Two a year are needed of a part that closes the bearing bore in a robot's shoulder block and keeps the bearings in.

Datum: the shaft's axis and the block's face.
- The free area of the block's face is 56 mm square. Its 28 mm bore holds a bearing whose outer ring ends flush with the face.
- Four M3 threaded inserts lie at the corners of a 44 mm square. Spacers with M3 studs screw into them through this part, and carry the servo.
- A 15 mm shaft comes out through the middle. Its retaining clip, 23 mm across, turns with it just outside the bearing and is fitted first.
- Loads: 30 N along the shaft, and the servo's 2 N m at stall through the four spacers.

The part has to overlap a 28 mm ring yet pass a 23 mm clip. A 25 mm hole does both: it covers the outer 1.5 mm of the ring and leaves 1 mm round the turning clip, which then runs inside the plate's thickness.

Everything else is flat, so it is laser-cut from 3.04 mm aluminium sheet and deburred. The outline repeats the block's 56 mm square with 6 mm corners, so the whole face is supported.

Four 3.4 mm holes on the 44 mm square pass the spacers' studs. The spacers clamp the plate, so it needs no screws of its own. At stall the servo pushes each one sideways with 2 N m / (4 × 31 mm) = 16 N, which the clamped joint holds easily.

CAD program (OpenSCAD, mm):

```openscad
// Bearing retainer.

$fn = 96;

PLATE = 3.04;
CLEAR_3 = 3.4;  // clearance hole, M3
CORNER = 6;
LIP_D = 25;
BLOCK_W = 56;
PILLAR_PITCH = 44;

eps = 0.01;

module corners(w, h) {
    for (b = [-1, 1], a = [-1, 1])
        translate([a * w / 2, b * h / 2])
            children();
}

module hole(d) {
    translate([0, 0, -eps])
        cylinder(d = d, h = PLATE + 2 * eps);
}

difference() {
    linear_extrude(PLATE)
        offset(r = CORNER)
            square(BLOCK_W - 2 * CORNER, center = true);
    hole(LIP_D);
    corners(PILLAR_PITCH, PILLAR_PITCH)
        hole(CLEAR_3);
}
```
